- Shell over the head of a small robot that stands 390 mm high and often falls on hard floors. It protects the servo and camera inside, and gives the head its look.
- Datum: the head's tilt axis, along x; y back, z up, in mm.
- It is fixed on a flat metal strip at z 29.9: x ±15, y -20 to -3.
- Inside, metal and servo fill x ±20.2 from y -10.5 to 9.5, and x ±15 from there forward to y -20, up to that strip. Below z 17 the metal is up to ±20.2 wide there too.
- The camera stands in front of them: x ±12.3, up to z 27.5. Its lens looks forward from y -29, z 14.5, and needs a free view to 35° above level.
- The face below the camera has its own cover.
- The neck's fork holds the head at both ends of the tilt axis, and the head tilts 30° each way in it. Fork, horn and pin fill x 20.2 to 26.1 on either side, up to 10 mm from the axis; the fork's legs run down from there. The shell must clear them.
- The workshop must be able to take the shell off for repairs.
- Yearly need: 100, with little money for tools.

Falls call for something soft, and the tool money for a cheap mould, so the helmet is one piece of foam moulded at low pressure.

The crown reaches z 44, which leaves 14 mm of foam over the metal strip. The sides are about 3.8 mm thick at the widest line, where the helmet is 50 mm across.

The hollow opens downward and is 2 % larger at its mouth, at z 9.5, than at its roof, so the core draws straight out. The face opening runs out through the lower edge, and so makes no undercut.

The brow's edge is at about z 21.3, 6.8 mm above the lens axis and 8.3 mm ahead of the lens. The camera sees about 39° upward under it.

The roof of the hollow is flat and rests on the strip, where adhesive tape holds it and can be peeled. Outside, the sections are rounded ovals, fuller at the back than at the front.

The model, in CadQuery:

```python
"""Helmet."""

import math
import cadquery as cq

THIN = 1.2
SERVO_L = 38
SERVO_W = 19
HALF_W = SERVO_W / 2
BROW_Z = SERVO_L - HALF_W + 0.2 + THIN
HELMET_HALF, HELMET_Y, HELMET_Z, HELMET_TAPER = 25.2, (-37.7, -2, 27.2), (9.5, 44), 0.025  # y: front, widest line, back
HELMET_POWERS = {"front": 2.3, "back": 3.2, "crown": 4.6}  # 2 is an ellipse, more is fuller
HELMET_ROOM = [(21, -11, 3), (21, 11, 3), (14, 19, 5), (-14, 19, 5), (-21, 11, 3), (-21, -11, 3), (-15.5, -24.5, 6), (0, -32, 9), (15.5, -24.5, 6)]
VISOR = [(-45, 21.5), (-2, 20.5, 14), (9, 8.5), (9, 0), (-45, 0)]


def polar(radius, angle):
    return radius * math.cos(math.radians(angle)), radius * math.sin(math.radians(angle))


def outline(sketch, points):
    """A closed wire through the points; a third number rounds that corner."""
    spots, rounds = [cq.Vector(p[0], p[1]) for p in points], []
    for k, (point, here) in enumerate(zip(points, spots)):
        if len(point) == 2:
            rounds.append((here,))
            continue
        back, on = (spots[k - 1] - here).normalized(), (spots[(k + 1) % len(spots)] - here).normalized()
        half = math.acos(back.dot(on)) / 2
        reach, rise = point[2] / math.tan(half), point[2] / math.sin(half) - point[2]
        rounds.append((here + back * reach, here + (back + on).normalized() * rise, here + on * reach))
    start = rounds[-1][-1]
    sketch = sketch.moveTo(start.x, start.y)
    for corner in rounds:
        sketch = sketch.lineTo(corner[0].x, corner[0].y)
        if len(corner) == 3:
            sketch = sketch.threePointArc((corner[1].x, corner[1].y), (corner[2].x, corner[2].y))
    return sketch.close()


def superellipse(angle, power):
    c, s = polar(1, angle)
    return polar((abs(c) ** power + abs(s) ** power) ** (-1 / power), angle)


def oval(size, height):
    """A section of the helmet, by its share of the skirt's size and of the whole height."""
    (front, middle, back), (skirt, crown), points = HELMET_Y, HELMET_Z, []
    size *= 1 - HELMET_TAPER * height
    for angle in range(0, 360, 10):
        half, reach = ("back", back - middle) if angle < 180 else ("front", middle - front)
        x, y = superellipse(angle, HELMET_POWERS[half])
        points.append(cq.Vector(HELMET_HALF * size * x, middle + reach * size * y, skirt + (crown - skirt) * height))
    return cq.Wire.assembleEdges([cq.Edge.makeSpline(points, periodic=True, parameters=list(range(37)))])


def helmet_form():
    sections = [oval(*superellipse(angle, HELMET_POWERS["crown"])) for angle in range(0, 76, 5)]
    return cq.Workplane(obj=cq.Solid.makeLoft(sections))


def helmet_hollow():
    """The room for the head, and the opening of the face."""
    sections = [
        outline(cq.Workplane("XY", origin=(0, 0, z)), [(x * size, y * size, r) for x, y, r in HELMET_ROOM]).val()
        for z, size in ((0, 1.03), (BROW_Z, 1))  # draft
    ]
    room = cq.Workplane(obj=cq.Solid.makeLoft(sections, True))
    visor = outline(cq.Workplane("YZ"), VISOR).extrude(30, both=True)
    return room.union(visor)


def make_helmet():
    return helmet_form().cut(helmet_hollow())


result = make_helmet()
```
